- Load hook of an 800 kg hand hoist: 7,850 N in use, 9,810 N at proof without yielding.
- Takes rings up to 22 mm thick past its open latch.
- Datum: outer face of the two-part yoke in which it swivels, x = 0, on the swivel axis; x runs into the yoke, the load pulls toward -x, and the mouth faces -y.
- Yoke: 14 mm neck hole to x = 6.3, then a 20 mm chamber to x = 16, with a bearing cone 20 degrees from square.
- Latch: pivots on a 4 mm rivet at (-7, -13.5). Its cheeks are 17 mm apart inside and swing over the hook's neck. Closed, its end rests inside the hook's tip, about 33 mm from the pivot. Its outer face, on the mouth's side, is 5.5 mm from the pivot's axis; open, it has swung 61.6 degrees inward.
- Latch spring: one coil each side of the pivot lug, 4.2 mm apart.
- Outdoors, rough handling. 20,000 a year.

A hook should bend visibly before it breaks, so I forge it in 42CrMo4 and temper it to about 38 HRC.

The bowl has an 18.5 mm radius, centred on the swivel axis at x = -51, so the load hangs straight. The worst section is the back, beside the bowl's centre: 22 mm deep, 16 mm thick inside and 12 outside, because the inside is stretched most. The load acts 29.4 mm from its middle, 231 N m. Allowing for the curve and the rounded corners, I estimate 410 MPa at the inner edge, and 515 at proof, about half of yield.

The tip turns outward, which guides a ring in and leaves 25.5 mm past the open latch. Where the latch's cheeks swing, the neck stays within 16 mm, so they pass over it.

A lug 4 mm thick fits between the spring's coils, with a 4.1 mm drilled hole for the rivet. The 13 mm neck sees 59 MPa. The 19 mm head has the yoke's cone.

Everything lies symmetrically about one parting plane with 6 degrees of draft, so only the latch hole needs machining.

The part in FreeCAD (millimetres):

```python
"""Hook."""

import FreeCAD as App
import Part
from FreeCAD import Vector
from math import cos, radians, sin, tan

DRAFT = 6  # forgings
SHANK_D = 16
NECK_D = 13
NECK_L = 6.5
SWIVEL_D = 19
SWIVEL_L = 8.5
SWIVEL_CONE = 20
BOWL_X, BOWL_R = -51, 18.5
LATCH_AT = (-7, -13.5)
LATCH_HOLE = 4.1
HOOK_LUG_R = 4
HOOK_LUG_W = 4


def polar(radius, angle):
    return Vector(radius * cos(radians(angle)), radius * sin(radians(angle)), 0)


def rounded(points, radii):
    """Closed wire through the points, each corner rounded to its radius."""
    corners = []
    for i, (point, radius) in enumerate(zip(points, radii)):
        if radius == 0:
            corners.append([point])
            continue
        back = (points[i - 1] - point).normalize()
        ahead = (points[(i + 1) % len(points)] - point).normalize()
        half = back.getAngle(ahead) / 2
        middle = (back + ahead).normalize()
        reach = radius / tan(half)
        corners.append([point + back * reach, point + middle * (radius / sin(half) - radius), point + ahead * reach])
    edges = []
    for corner, following in zip(corners, corners[1:] + corners[:1]):
        if len(corner) == 3:
            edges.append(Part.Arc(*corner).toShape())
        edges.append(Part.LineSegment(corner[-1], following[0]).toShape())
    return Part.Wire(edges)


def swivel(play):
    """Neck and head along +x from the yoke's face; with play, their room in the yoke."""
    neck, head, lean = NECK_D / 2 + play, SWIVEL_D / 2 + play, tan(radians(SWIVEL_CONE))
    end = NECK_L + SWIVEL_L + 2 * play
    points = [(-3, 0), (-3, neck), (NECK_L - 0.4 * play, neck), (NECK_L - 0.4 * play + (head - neck) * lean, head), (end - head * lean, head), (end, 0)]
    section = rounded([Vector(x, y, 0) for x, y in points], [0, 0, 1, 1, 1, 0])
    return Part.Face(section).revolve(Vector(0, 0, 0), Vector(1, 0, 0), 360)


def shank():
    points = [(-5, 0), (-4, SHANK_D / 2 - 1), (-2.5, SHANK_D / 2 + 0.4), (-1.3, SHANK_D / 2 + 0.4), (-0.9, NECK_D / 2 - 1), (-0.9, 0), (-5, 0)]
    section = Part.makePolygon([Vector(x, y, 0) for x, y in points])
    collar = Part.Face(section).revolve(Vector(0, 0, 0), Vector(1, 0, 0), 360)
    return swivel(0).fuse(collar)


HOOK_ROWS = [((-2, -7.5), (-2, 7.5), 14, 14), ((-9, -7.3), (-7, 8.5), 14.5, 14.5), ((-18, -3.5), (-12, 14), 15.5, 14), ((-28, 4.5), (-19, 24.5), 16, 13),
             *((polar(BOWL_R, a) + Vector(BOWL_X, 0, 0), polar(r, a) + Vector(BOWL_X, 0, 0), t, t - 4)
               for a, r, t in ((55, 41, 16), (85, 40.5, 16), (115, 40, 16), (145, 39.5, 16), (178, 38.5, 15.5), (210, 37, 15), (240, 34.5, 14))),
             ((-49, -20.5), (-55, -33.5), 12, 9), ((-39.5, -25), (-44.5, -35.5), 10, 8), ((-32.5, -31.5), (-37, -38.5), 7, 6.5), ((-29, -37.5), (-31.5, -40), 3, 3)]


def hook_section(inner, outer, thick, thin):
    across, lean = Vector(*outer) - Vector(*inner), tan(radians(DRAFT))
    length = across.Length
    side = [(thick / 2 * lean, thick / 2), (length - thin / 2 * lean, thin / 2)]
    points = [(0, 0), *((x, -y) for x, y in side), (length, 0), *reversed(side)]
    corners = [Vector(*inner) + across * (x / length) + Vector(0, 0, y) for x, y in points]
    return rounded(corners, [0.85 * abs(y) for x, y in points])


def hook_lug():
    half, reach = HOOK_LUG_W / 2, 8 / 2
    top = HOOK_LUG_R - half * tan(radians(DRAFT))
    points = [(-HOOK_LUG_R, 0), (-top, half), (top, half), (HOOK_LUG_R, 0), (top, -half), (-top, -half), (-HOOK_LUG_R, 0)]
    web = Part.Face(Part.makePolygon([Vector(-reach, y, z) for y, z in points])).extrude(Vector(2 * reach, 0, 0))
    points = [(0, -half), (-top, -half), (-HOOK_LUG_R, 0), (-top, half), (0, half), (0, -half)]
    end = Part.Face(Part.makePolygon([Vector(reach, y, z) for y, z in points])).revolve(Vector(reach, 0, 0), Vector(0, 0, 1), 180)
    other_end = end.rotated(Vector(0, 0, 0), Vector(0, 0, 1), 180)
    lug = web.multiFuse([end, other_end]).removeSplitter()
    lug.Placement = App.Placement(Vector(LATCH_AT[0] - 0.5, LATCH_AT[1] + 4, 0), App.Rotation(Vector(0, 0, 1), 97))
    return lug


def hook_forging():
    sections = [hook_section(*row) for row in HOOK_ROWS]
    path = Part.BSplineCurve()
    path.interpolate([(Vector(*inner) + Vector(*outer)) * 0.5 for inner, outer, *_ in HOOK_ROWS])
    hook = Part.Wire([path.toShape()]).makePipeShell(sections, True, False)
    lug = hook_lug()  # lug for the latch
    return hook.fuse(shank()).fuse(lug)


forging = hook_forging()

result = forging.cut(Part.makeCylinder(LATCH_HOLE / 2, 20, Vector(*LATCH_AT, -10)))
Part.show(result)
```
